Everything on a bag gripper hangs from this plate, which is itself screwed up against a deck plate. Positions are from its centre. The deck gives four M12 screws from above at (±108, ±95), which reach 21 mm below it, and two reamed 10 mm holes, 12 deep, at (±108, 0). They take a round and a diamond pin, 24 long, which are pressed into this plate; six M10 screw heads on a 125 circle stand 10 mm out of the deck's underside. Below hang two jaw brackets, each on four M10 screws at x = 158 and 198, y = ±32, one on either side, and four posts at (±198, ±205), each with two M10 screws 44 apart along y. Each side weighs 60 kg with its share of the bag, centred 350 out, and feels up to 2 g. The robot's payload is limited, so weight counts. 300 a year.

Weight points to aluminium, and the load allows it. One side pulls with 60 x 9.81 x 2 = 1,180 N, 242 mm outside the deck's screws: 285 N m. Across that line the plate keeps about 450 mm of width, and at 25 mm thick it sees 6 MPa. So thread length sets the thickness: 25 mm is two diameters of M12 thread, and the screws engage 21 mm of it, which is enough in 6061.

The plate is 432 x 486, just large enough for the outer posts' screws. A 160 mm bore in the middle clears the six heads under the deck, and takes out 1.4 kg. The sixteen M10 screws enter from above into counterbores 11 deep, which keep their heads below the surface and leave 14 mm to bear on. The pin holes are reamed 14 deep from the same face. It is milled from plate in two set-ups, with the threads tapped in a jig.

The model, in build123d:

```python
"""Frame plate."""

import math
from typing import NamedTuple
from build123d import *

LEAD = 1
PITCH = {3: 0.5, 4: 0.7, 5: 0.8, 6: 1, 8: 1.25, 10: 1.5, 12: 1.75, 16: 2, 20: 2.5, 24: 3}
CLEAR = {3: 3.4, 4: 4.5, 5: 5.5, 6: 6.6, 8: 9, 10: 11, 12: 13.5, 16: 17.5, 20: 22, 24: 25}
UP, DOWN, RIGHT, LEFT, REAR, FRONT = (Vector(v) for v in ((0, 0, 1), (0, 0, -1), (1, 0, 0), (-1, 0, 0), (0, 1, 0), (0, -1, 0)))


class Cut(NamedTuple):
    """Like round features: their mouths, the way into the metal, and their sizes."""

    kind: str
    at: list
    way: Vector
    d: float
    depth: float
    cored: float = 0  # opening that is there before the cut
    spigot: float = 0  # pilot that a facing cut leaves standing
    thread: float = 0  # length of full thread
    pitch: float = 0
    lead: float = 0  # chamfer at the mouth


def bored(at, way, d, depth, cored=0, lead=LEAD):
    return Cut("bore", at, way, d, depth, cored, lead=lead)


def drilled(at, way, d, depth):
    return Cut("drill", at, way, d, depth)


def sunk(at, way, d, depth):
    return Cut("sink", at, way, d, depth)


def reamed(at, way, d, depth):
    return Cut("ream", at, way, d, depth, lead=0.4)


def tapped(at, way, d, thread, depth=0, pitch=0):
    """A blind thread is drilled three pitches deeper; a through thread has depth = thread."""
    pitch = pitch or PITCH[d]
    return Cut("tap", at, way, d, depth or thread + 3 * pitch, thread=thread, pitch=pitch)


def machine(cuts):
    """Takes round features out of the part that is being built."""
    tools = []
    for cut in cuts:
        r = cut.d / 2
        side = [(r + cut.lead, 0), (r, cut.lead), (r, cut.depth)] if cut.lead else [(r, 0), (r, cut.depth)]
        if 0 < cut.thread < cut.depth:
            core = round(cut.d - cut.pitch, 1) / 2
            side = [(r, 0), (r, cut.thread), (core, cut.thread), (core, cut.depth)]
        outline = Wire.make_polygon([(x, 0, z) for x, z in [(cut.spigot / 2, 0), *side, (cut.spigot / 2, cut.depth)]])
        tool = Solid.revolve(Face(outline), 360, Axis.Z)
        tools += [tool.moved(Plane(p, z_dir=cut.way).location) for p in cut.at]
    add(tools, mode=Mode.SUBTRACT)


def ring(d, count, z, first=0, centre=(0, 0), plane=Plane.XY):
    """Points on a pitch circle."""
    return [plane.from_local_coords(Vector(*centre, z) + Vector(d / 2, 0).rotate(Axis.Z, first + 360 * k / count)) for k in range(count)]


def corners(x, y, z, centre=(0, 0)):
    return [(centre[0] + i * x, centre[1] + j * y, z) for i in (-1, 1) for j in (-1, 1)]


def belt(wheels, inset=0):
    """The face inside a belt that runs anticlockwise round wheels (x, y, r); r < 0 is a hollow, 0 a corner."""
    wheels = [(Vector(x, y), r - inset if r else 0) for x, y, r in wheels]
    spans = []
    for (a, ra), (b, rb) in zip(wheels, wheels[1:] + wheels[:1]):
        out = (b - a).normalized().rotate(Axis.Z, -math.degrees(math.acos((ra - rb) / (b - a).length)))
        spans.append((a + out * ra, b + out * rb, rb))
    edges = []
    for (a, b, r), (c, _, _) in zip(spans, spans[1:] + spans[:1]):
        edges += [Edge.make_line(a, b)] + ([Edge.make_tangent_arc(b, b - a, c)] if r else [])
    return Face(Wire(edges))


def oblong(x0, x1, y0, y1, r):
    return belt([(x0 + r, y0 + r, r), (x1 - r, y0 + r, r), (x1 - r, y1 - r, r), (x0 + r, y1 - r, r)])


FRAME_T = 25
DECK_SCREWS = (108, 95)
FRAME = (216, 243)
DECK_DOWELS = ring(2 * DECK_SCREWS[0], 2, 0)
BAR_Y = 205
POST_X = 198
POST_SCREWS = (-22, 22)
BRACKET_SCREWS = [(x, y) for x in (158, 198) for y in (-32, 32)]
FRAME_HOLES = ([(i * POST_X, j * BAR_Y + y) for i in (-1, 1) for j in (-1, 1) for y in POST_SCREWS], [(i * x, y) for i in (-1, 1) for x, y in BRACKET_SCREWS])
FRAME_CUTS = [sunk([(*p, 0) for p in sum(FRAME_HOLES, [])], DOWN, 18, 11), drilled([(*p, -11) for p in sum(FRAME_HOLES, [])], DOWN, CLEAR[10], FRAME_T - 11),
              tapped(corners(*DECK_SCREWS, 0), DOWN, 12, FRAME_T, FRAME_T), bored([(0, 0, 0)], DOWN, 160, FRAME_T, lead=0), reamed(DECK_DOWELS, DOWN, 10, 14)]

with BuildPart() as plate:
    extrude(oblong(-FRAME[0], FRAME[0], -FRAME[1], FRAME[1], 6), -FRAME_T)
    machine(FRAME_CUTS)

result = plate.part
```
